Two 5 mm cables leave a small actuator through a corner of its moulded rear cover, and this part seals them there. From the housing's side face the cable centres are 6.5 mm in, and they lie 5.6 mm apart. The cover is 16 mm deep with a 1.8 mm wall. Its notch is open at the rim and to the side, 13.6 mm high there, 14.2 mm in from the side, and narrows outward by 1 degree a side. From 10 mm in, the cover's rear slants back toward the side face by 27 degrees, with its corners rounded to 6 mm. The cover lands on the housing with a skirt 0.8 mm thick, inside which a rubber gasket is squeezed from 1 mm to 0.8. A cable tie 2.5 mm wide sits round both cables, centred 2.9 mm from the housing's rear face, and passes a tug on the cables to this part. Its head, 5 mm high, 3.6 mm thick and 4.7 mm long along the cables, lies on the side away from the side face. The plugs are already on the cables at assembly. Nothing may stand out past the side face, on which the actuator may lie. Yearly need: 3,000.

The plugs won't pass a 5 mm hole, so the grommet has to open. I mould it in soft TPE with a slit between the two cable holes that runs out through its inner edge; it opens like a book, with the material next to the side face as its hinge.

It is 14.6 mm high for a notch of 13.6. Pushing the cover on therefore takes up 1 mm. That closes the slit at the outside, where it has narrowed to 1 mm from 1.3 at the inner end. The cable holes taper from 5.2 to about 4.9 mm, so they grip at the outside.

Between the cables the rubber alone doesn't seal. At the outside the holes leave 0.7 mm of rubber between them and the slit, 1 mm wide, takes it all away. So only the cables meet there, and gaps up to about 0.5 mm wide run through beside their line of contact; the slit's own faces only just touch. I therefore have the slit and the space between the cables filled with neutral-cure silicone over the outer 4 mm, just before the cover goes on; the closing slit presses it into the gaps, and what comes out is wiped off. It cures in a day or two, during which the cables mustn't be moved, and it has to be renewed whenever the cover has been off.

Lugs 1 mm high stay behind the cover's wall and stop the grommet from being pulled out. A pocket at the inner end takes the cable tie, which bears on its floor. The outside stands 2.3 mm proud at the rear but is flush with the side face.

The model, in build123d:

```python
"""Grommet. It wraps the cover's corner, and opens at its slit like a book to take the cables. Its lugs are trapped between cover and gasket; the cable tie bears on its inner face.

X runs along the notch's height, Y inward from the side face (CABLE_Z is measured along it) and Z outward from the housing's rear face.
"""

import math
from build123d import *

DRAFT = 1
SLOPE = math.tan(math.radians(DRAFT))
BODY_W = 72.5
BODY_H = 37
NOTCH_H, NOTCH_W, BEVEL, EDGE_R = 3.7, 2.5, 2.7, 0.5
PAD_H = 0.5
CHANNEL_AT = 16.5
GASKET_GAP = 0.8
SKIRT = 0.8
COVER_DEPTH = 16
COVER_WALL = 1.8
COVER_R = 6
COVER_CUT = 10
COVER_CUT_ANGLE = 27
CABLE_D = 5
CABLE_PITCH = 5.6
CABLE_Z = 6.5
GROMMET_H, GROMMET_W, GROMMET_R, GROMMET_NOSE = 14.6, 14.5, 2, 2.3  # flush with the side face, on which the actuator may lie
GROMMET_BLOCK, GROMMET_LUG, GROMMET_SLIT = 10, 1, 1
TIE_W = 2.5
TIE_T = 1
TIE_AT = 2.9
TIE_PLAY = 0.3


def corner_outline(floor=0, inset=0):
    """The four notched and bevelled corners, as lists of points with their radius; floor trims top and bottom."""
    mitre = inset * math.tan(math.pi / 8)
    corner = [(floor + inset, NOTCH_W + BEVEL - floor + mitre, 0), (BEVEL + mitre, NOTCH_W + inset, 0),
              (NOTCH_H + inset, NOTCH_W + inset, inset), (NOTCH_H + inset, inset, max(EDGE_R - inset, 0))]
    return [corner, [(BODY_H - x, y, r) for x, y, r in corner[::-1]],
            [(BODY_H - x, BODY_W - y, r) for x, y, r in corner], [(x, BODY_W - y, r) for x, y, r in corner[::-1]]]


def cover_outline(inset=0):
    """The section of the cover; inset by the skirt, that of its gasket."""
    return [point for corner in corner_outline(PAD_H, inset) for point in corner]


def rounded(outline):
    """A sketch through corners (x, y, radius)."""
    with BuildSketch() as shape:
        Polygon(*[(x, y) for x, y, _ in outline], align=None)
        for x, y, radius in outline:
            if radius:
                fillet(shape.vertices().sort_by_distance((x, y, 0))[0], radius)
    return shape.sketch


def cover_plan(inset, step=0):
    """The cover's outline seen along X, inset all round; it runs on past the rim."""
    cut, below = math.radians(COVER_CUT_ANGLE), -8
    end, knee = COVER_DEPTH - inset - step, COVER_CUT + inset * math.tan(cut / 2)
    shoulder = (end - (knee - inset) * math.tan(cut)) / (1 - SLOPE * math.tan(cut))
    half = [(inset + below * SLOPE, below, 0), (inset + shoulder * SLOPE, shoulder, COVER_R - inset), (knee, end, COVER_R - inset)]
    return Plane.YZ * rounded(half + [(BODY_W - y, z, r) for y, z, r in half[::-1]])


def grommet_prism(more, wide, radius):
    """A block from the rim outward, with draft; it reaches that width to either side of the side face, and is grown by more at both ends of its height."""
    with BuildPart() as prism:
        with BuildSketch():
            with Locations((CHANNEL_AT, 0)):
                RectangleRounded(GROMMET_H + 2 * more, 2 * wide, radius)
        extrude(amount=COVER_DEPTH + GROMMET_NOSE + 1, taper=DRAFT)
    return prism.part


def grommet_hollow():
    """The room behind the grommet's flap, that of gasket and cable tie, the two holes and the slit between them."""
    with BuildPart() as hollow:
        extrude(cover_plan(COVER_WALL), amount=BODY_H, dir=(1, 0, 0))
        split(bisect_by=Plane((0, GROMMET_BLOCK, 0), z_dir=(0, 1, -SLOPE)), keep=Keep.TOP)
        extrude(rounded(cover_outline(SKIRT)), amount=GASKET_GAP, dir=(0, 0, 1))
        with BuildSketch():
            with Locations((CHANNEL_AT, CABLE_Z - CABLE_D / 2 - TIE_T - TIE_PLAY)):
                RectangleRounded(CABLE_PITCH + CABLE_D + 2 * (TIE_T + TIE_PLAY), GROMMET_W, CABLE_D / 2, align=(Align.CENTER, Align.MIN))
        extrude(amount=TIE_AT + TIE_W / 2, taper=DRAFT)
        with BuildSketch():
            with Locations(*[(CHANNEL_AT + side * CABLE_PITCH / 2, CABLE_Z) for side in (-1, 1)]):
                Circle(CABLE_D / 2 + 0.1)
            with Locations((CHANNEL_AT, CABLE_Z - CABLE_D / 4)):
                Rectangle(GROMMET_SLIT + 0.3, GROMMET_W, align=(Align.CENTER, Align.MIN))  # silicone fills its outer 4 mm at assembly
        extrude(amount=COVER_DEPTH + GROMMET_NOSE, taper=DRAFT / 2)
    return hollow.part


with BuildPart() as lugs:
    add(grommet_prism(GROMMET_LUG, GROMMET_W, GROMMET_R))
    extrude(cover_plan(COVER_WALL), amount=BODY_H, dir=(1, 0, 0), mode=Mode.INTERSECT)
with BuildPart() as grommet:
    add(grommet_prism(0, GROMMET_W, GROMMET_R))
    extrude(cover_plan(-GROMMET_NOSE), amount=BODY_H, dir=(1, 0, 0), mode=Mode.INTERSECT)
    split(bisect_by=Plane((0, 0, 0), z_dir=(0, 1, -SLOPE)), keep=Keep.TOP)
    add(lugs.part)
    add(grommet_hollow(), mode=Mode.SUBTRACT)

result = grommet.part
```
